Both wrist axes of a robot are driven by a 9 mm wide HTD 5M belt onto an 8 mm shaft. One pulley design serves both, 3,000 a year.

Measure outwards from the inner ring of the shaft's last bearing. The pulley is clamped against that ring and may touch it only inside 15 mm diameter; the bearing's housing stands up to 1 mm proud. The belt runs from 4.5 to 13.5. The shaft ends at 12.5, with an M3 thread in it, and has a 3 × 3 × 12 key standing 1.2 mm proud. A cover leaves 17 mm in all.

We want 25 teeth. The motor's pulley has a rim on the inner side of the belt only. Peak torque is 3 N m, reversing, on one axis; on the other the pulley turns at up to 3,700 rpm.

Twenty-five teeth make the pulley 38.7 mm over the tips. At 3 N m the belt pulls only 150 N and the key bears 69 MPa, so 6061 is strong enough and light to spin. It is turned, grooved on the mill and broached for the key.

A nose, 13 mm across and 2 long, meets the bearing's inner ring alone and holds the toothed body clear of the housing. The only rim is on the outer side, 1.8 mm thick and 2 mm high. Together with the motor pulley's inner rim it keeps the belt in its lane.

The bore's end face is at 13 mm, half a millimetre past the shaft, so the end screw clamps the pulley and not the shaft. It lies in a recess 13 mm wide and 2.5 deep that takes a 12 mm washer. The whole is 15.5 mm long and fits under the cover.

CAD program (build123d, mm):

```python
"""Wrist pulley. The key drives it, and a screw in the shaft's end clamps it.
z = 0 is the inner face of the toothed body, 2 mm out from the bearing's inner ring; +z points outwards."""

import math
from build123d import *

RIGHT = (1, 0, 0)
BACK = (0, 1, 0)
UP = (0, 0, 1)
ORIGIN = (0, 0, 0)


def oblong(u0, u1, v0, v1, radius):
    return [(u0, v0, radius), (u1, v0, radius), (u1, v1, radius), (u0, v1, radius)]


BELT_PITCH = 5
WRIST_TEETH = 25


def pulley_r(teeth):
    """Over the tips: the belt's cords run 0.57 further out."""
    return teeth * BELT_PITCH / (2 * math.pi) - 0.57


HUB_BORE = 10
HUB_RECESS_D = 13
HUB_KEY = (3, 8)
PULLEY_LENGTH = 13.5
PULLEY_RIM = 1.8
PULLEY_NOSE = 2
PULLEY_GROOVE = (3.2, 2.1)
PULLEY_NOSE_D = 13
PULLEY_RECESS = 2.5
SHAFT_D = 8


def face_at(at, out):
    """The plane through a point that looks along `out`."""
    return Plane(at, x_dir=UP if out[0] and out[1] else BACK if out[0] else RIGHT, z_dir=out)


def outline(points, plane=Plane.XY, inset=0):
    """A sketch through corners (u, v) or (u, v, radius), drawn in by `inset` all round."""
    if sum(a[0] * b[1] - a[1] * b[0] for a, b in zip(points, points[1:] + points[:1])) < 0:
        points = points[::-1]
    with BuildSketch(plane) as sketch:
        Polygon(*[p[:2] for p in points], align=None)
        for u, v, radius in (p for p in points if len(p) == 3 and p[2]):
            fillet(sketch.vertices().sort_by_distance((u, v, 0))[0], radius)
        if inset:
            offset(amount=-inset)
    return sketch.sketch


def turn(profile, at=ORIGIN, out=UP, mode=Mode.ADD):
    """Revolves corners (radius, height) about the axis through `at`."""
    plane = face_at(at, out)
    return revolve(outline(profile, Plane(at, x_dir=plane.x_dir, z_dir=-plane.y_dir)), Axis(at, out), mode=mode)


def steps(start, *lands, edge=0.5):
    """An outer profile through lands (diameter, z of its end), with both ends chamfered."""
    points = []
    for d, end in lands:
        points += [(d / 2, start), (d / 2, end)]
        start = end
    (r0, z0), (r1, z1) = points[0], points[-1]
    return [(r0 - edge, z0), (r0, z0 + abs(edge)), *points[1:-1], (r1, z1 - abs(edge)), (r1 - edge, z1)]


def bores(start, *lands, edge=0.5):
    """An inner profile, with a lead-in at both mouths."""
    return steps(start, *lands, edge=-edge)


def turn_blank(outer, inner=None, **more):
    turn(outer + (inner[::-1] if inner else [(0, outer[-1][1]), (0, outer[0][1])]), **more)


def hub_keyway(start, end, d=HUB_BORE):
    extrude(outline(oblong(0, d / 2 + KEYWAY_DEPTH, -HUB_KEY[0] / 2, HUB_KEY[0] / 2, 0), Plane.XY.offset(start)), end - start, mode=Mode.SUBTRACT)


KEYWAY_DEPTH = 1.4
WRIST_PULLEY_PROFILES = (steps(-PULLEY_NOSE, (PULLEY_NOSE_D, 0), (2 * pulley_r(WRIST_TEETH), PULLEY_LENGTH - PULLEY_RIM), (2 * pulley_r(WRIST_TEETH) + 4, PULLEY_LENGTH), edge=0.3),
                         bores(-PULLEY_NOSE, (SHAFT_D, PULLEY_LENGTH - PULLEY_RECESS), (HUB_RECESS_D, PULLEY_LENGTH), edge=0.3))


def pulley_grooves(teeth, z):
    width, depth = PULLEY_GROOVE
    with BuildSketch(Plane.XY.offset(z)) as sketch, PolarLocations(pulley_r(teeth) - depth + width, teeth):
        SlotOverall(2 * width, width)
    return sketch.sketch


with BuildPart() as pulley:
    turn_blank(*WRIST_PULLEY_PROFILES)
    extrude(pulley_grooves(WRIST_TEETH, 0), PULLEY_LENGTH - PULLEY_RIM, mode=Mode.SUBTRACT)
    hub_keyway(-PULLEY_NOSE, PULLEY_LENGTH, SHAFT_D)

result = pulley.part
```
